Subject: removable deck sheet over the battery bay of a transport vehicle, 12 a year.

All in mm from the middle of the bay, x across. The sheet rests on side rails that begin at x = ±745 and on two cross bars, 70 wide, centred on y = ±607.5. Their tops are level. M6 threads wait in the rails at x = ±763, y = 0 and ±590, and in the bars at x = 0 and ±620, y = ±590. The neighbouring sheets begin at x = ±785 and y = ±608. Webs inside the bay end 20 below the sheet.

A fitter of 100 kg may stand anywhere on it. Nothing may stand proud, since loads pass close above. The bay needs air, and people must be able to lift the sheet off by hand.

The sheet is 5 mm S235, 1,568 x 1,214 mm, which leaves a 1 mm seam to every neighbour. It is laser cut and stays flat: a folded rim would have to pass the rails and bars it lies on.

A fitter in the middle bends it about 8 mm, taking it as a plate supported on its four edges. The webs are 20 mm below, so it does not touch them.

Twelve countersunk M6 screws hold it. Their heads are 3.7 mm deep and sink fully into the 5 mm sheet.

It weighs about 74 kg, too much to pry up by an edge. Four slots of 140 x 36 mm, at x = ±700 and y = ±425, each take a hand and also let air into the bay. They lie clear of the rails, so fingers can reach under the sheet. Powder coating protects it from rust and scuffs.

The part in CadQuery (millimetres):

```python
"""Centre cover."""

import cadquery as cq

LENGTH = 4540
WHEEL_PITCH = 405
PAIR_Y = 1862.5
LIFT_Y = 1225
PLATE_T = 20
COVER_T = 5
PAIR_HALF, BAY_HALF = LENGTH / 2 - PLATE_T - PAIR_Y, 230
CROSSBEAMS = [LIFT_Y - BAY_HALF - PLATE_T / 2, LIFT_Y + BAY_HALF + PLATE_T / 2]
LEDGE_W = 40
COVER_X, SEAM = 784, 1
SEAMS = [1.5 * WHEEL_PITCH, 1479, LENGTH / 2]
SCREW_ROWS = [SEAMS[0] - 17.5, SEAMS[0] + 17.5, CROSSBEAMS[1], PAIR_Y - PAIR_HALF + LEDGE_W / 2, PAIR_Y + PAIR_HALF - LEDGE_W / 2]
ROW_X = [-620, 0, 620]
EDGE_X = 763
EDGE_SCREWS = {"centre": [-SCREW_ROWS[0], 0, SCREW_ROWS[0]], "lift": [-SCREW_ROWS[1], -1045, -CROSSBEAMS[1]], "end": [-SCREW_ROWS[3], -PAIR_Y, -SCREW_ROWS[4]]}
SLOT_X, SLOT_L, SLOT_W = 700, 140, 36
SLOTS = {"centre": [-425, 425], "lift": [-790, -1170], "end": [-1655, -2070]}
CLEAR = {3: 3.4, 4: 4.5, 5: 5.5, 6: 6.6, 8: 9, 10: 11, 12: 13.5, 16: 17.5, 20: 22}


def mirrored(xs, ys):
    return [(s * x, y) for s in (1, -1) for x in xs for y in ys]


def countersunk(body, points, m):
    """Seats for ISO 10642 screws."""
    return (
        body.faces(">Z")
        .workplane(origin=(0, 0, COVER_T))
        .pushPoints(points)
        .cskHole(CLEAR[m], 2 * 1.12 * m, 90)
    )


kind = "centre"
y0 = -SEAMS[0] + SEAM / 2
y1 = SEAMS[0] - SEAM / 2

screws = [(x, s * y) for x in ROW_X for y in SCREW_ROWS for s in (1, -1) if y0 < s * y < y1] + mirrored([EDGE_X], EDGE_SCREWS[kind])

slots = (
    cq.Workplane("XY")
    .pushPoints(mirrored([SLOT_X], SLOTS[kind]))
    .rect(SLOT_W, SLOT_L)
    .extrude(COVER_T)
    .edges("|Z")
    .fillet(3)
)
sheet = (
    cq.Workplane("XY")
    .center(0, (y0 + y1) / 2)
    .rect(2 * COVER_X, y1 - y0)
    .extrude(COVER_T)
    .cut(slots)
)

result = countersunk(sheet, screws, 6)
```
